- Pulls a robot finger closed. A nut on a motor's screw draws one end, and the other end is pinned to the fingertip.
- Both pins are 2 mm in diameter, parallel, and 44.8 mm apart.
- The nut's slot is 2.8 mm wide and the fingertip's is 2.6. Between them the rod runs in a channel 3 mm wide through the finger.
- It swings on both pins as the finger moves.
- Load: up to 180 N of pull. The screw gives 112 N along its axis, and the rod leans up to 51° from it when the finger is wide open. The same force may push when the finger opens against something.
- No lubrication, damp air.
- Nine a year.

A flat link with two holes is all that the motion needs, and the narrowest slot sets its thickness: 2 mm leaves 0.3 a side in the fingertip. I cut it by laser from stainless 304, which needs no coating in damp air that could rub off at the pins.

The holes are 2.1 mm, so the rod turns freely on its pins. The strip is 4.2 wide with round ends, which leaves 1.05 mm beside each hole. That is the weakest place: 180 N over 2 x 1.05 x 2 = 4.2 mm² is 43 MPa, far below yield.

Pushing is no worry either. Across its thin side the elastic buckling load is about 2.6 kN, over fourteen times what it sees. It is tumbled after cutting, so that no burr scrapes the slots.

The part in build123d (millimetres):

```python
"""Finger rod."""

from build123d import *

FINGER_L = 44
FINGER_POSE = 8
PULL_X, PULL_Z, TIP_PULL_X = -13, 2, -4  # the rod's levers are 13 at the knuckle and 4 at the tip, so a load on the tip's pad keeps the tip on its stop
TIP_PIVOT, FINGER_AT = Pos(0, 0, FINGER_L), Rot(0, FINGER_POSE, 0)
ROD_FROM, ROD_TO = Vector(PULL_X, 0, PULL_Z), (FINGER_AT * TIP_PIVOT * Pos(TIP_PULL_X, 0, 0)).position
ROD_L, ROD_T = (ROD_TO - ROD_FROM).length, 2

with BuildPart() as link:
    with BuildSketch():
        with Locations((ROD_L / 2, 0)):
            SlotCenterToCenter(ROD_L, 4.2)
        with Locations((0, 0), (ROD_L, 0)):
            Circle(1.05, mode=Mode.SUBTRACT)
    extrude(amount=ROD_T)

result = link.part
```
